Design the small gear on the motor of a toy drone's rotor drive. The motor shaft is 1.0 mm in diameter, plain, and stands 4 mm out of the motor's face. It runs at 38,000 rpm in hover and up to 47,500, and the rotor must turn 4.8 times slower.

The mating gear is an acetal crown gear with 48 teeth, module 0.3, 20° pressure angle, lying under the shaft. Its axis crosses the motor's axis at a right angle, 9.8 mm from the motor's face. The teeth lie between radii 7.2 and 8.2 mm; their tips are 1.2 mm below the motor's axis and their roots 2.0 mm. Allow 0.1 mm of backlash. A bearing tower of 3.5 mm radius stands round the crown's axis. The motor gives 1.1 mN m at its peak; when it is blocked, a current limit holds it to about 1.6 mN m. There is no lubricant. Yearly need: 800,000.

48 / 4.8 gives 10 teeth. At the 1.5 mm pitch radius even a blocked motor loads them with only 1.6 / 1.5 = 1.1 N, so plastic will do. I choose PA6: it runs dry and quietly against acetal, and it stretches over the shaft without splitting. The 0.95 mm bore is a 5 % press on the 1.0 mm shaft, and a chamfer at one end starts it.

The tip radius is 1.85 mm and the root 1.05 mm, which leaves 0.15 mm clear at both roots. With so few teeth I shift the profile outward by 0.2 module to thicken their feet. The crown's tips still reach inside the 1.41 mm base circle, so the flanks below it are relieved by 0.03 mm at the root.

The gear is 3 mm long. Pressed flush with the shaft's end, it spans radii 5.8 to 8.8 mm of the crown, covers its teeth with room for error, and clears the tower. It is injection moulded.

The model, in OpenSCAD:

```openscad
// Pinion. Involute teeth about z; one tooth points to +x.

$fn = 96;

MOTOR_SHAFT_D = 1;
MODULE = 0.3;
PRESSURE_ANGLE = 20;
BACKLASH = 0.1;
PINION_TEETH = 10;
PINION_SHIFT = 0.2;
PINION_TIP_R = 1.85;
PINION_ROOT_R = 1.05;
PINION_UNDERCUT = 0.03;
PINION_L = 3;
PINION_PRESS = 0.05;

FLANK_STEPS = 12;
eps = 0.01;

function degrees(radians) = radians * 180 / PI;

function polar(r, angle) = r * [cos(angle), sin(angle)];

// Points on the arc from a through b to c.
function arc(a, b, c) =
    let (
        u = b - a,
        v = c - a,
        centre = a + [v.y * (u * u) - u.y * (v * v), u.x * (v * v) - v.x * (u * u)] / (2 * cross(u, v)),
        from = a - centre,
        to = c - centre,
        start = atan2(from.y, from.x),
        sweep = atan2(cross(from, to), from * to)
    )
    [for (i = [0 : FLANK_STEPS]) centre + polar(norm(from), start + sweep * i / FLANK_STEPS)];

// A hole up from z = 0, d across, with a chamfered mouth.
module bore(d, length, lead) {
    r = d / 2;
    rotate_extrude()
        polygon([
            [0, -eps], [r + lead + eps, -eps], [r, lead],
            [r, length + eps], [0, length + eps]
        ]);
}

BASE_R = MODULE * PINION_TEETH / 2 * cos(PRESSURE_ANGLE);

function involute(a) = degrees(tan(a)) - a;

// Half the angle, in degrees, of a pinion's tooth at radius r.
function half_tooth(r) =
    let (thickness = MODULE * (PI / 2 + 2 * PINION_SHIFT * tan(PRESSURE_ANGLE)) - BACKLASH / 2)
    degrees(thickness / (MODULE * PINION_TEETH))
        + involute(PRESSURE_ANGLE) - involute(acos(min(BASE_R / r, 1)));

radii = [BASE_R, (BASE_R + PINION_TIP_R) / 2, PINION_TIP_R];
pitch = 360 / PINION_TEETH;
root_half = half_tooth(BASE_R) - degrees(PINION_UNDERCUT / PINION_ROOT_R);

function at(r, way, turn) = polar(r, turn * pitch + way * half_tooth(r));
function root(way, turn) = polar(PINION_ROOT_R, turn * pitch + way * root_half);

function tooth(k) = concat(
    [root(-1, k)],
    arc(at(radii[0], -1, k), at(radii[1], -1, k), at(radii[2], -1, k)),
    arc(at(radii[2], 1, k), at(radii[1], 1, k), at(radii[0], 1, k)),
    [root(1, k)]
);

difference() {
    linear_extrude(height = PINION_L)
        polygon([for (k = [0 : PINION_TEETH - 1]) each tooth(k)]);
    bore(MOTOR_SHAFT_D - PINION_PRESS, PINION_L, lead = 0.15);
}
```
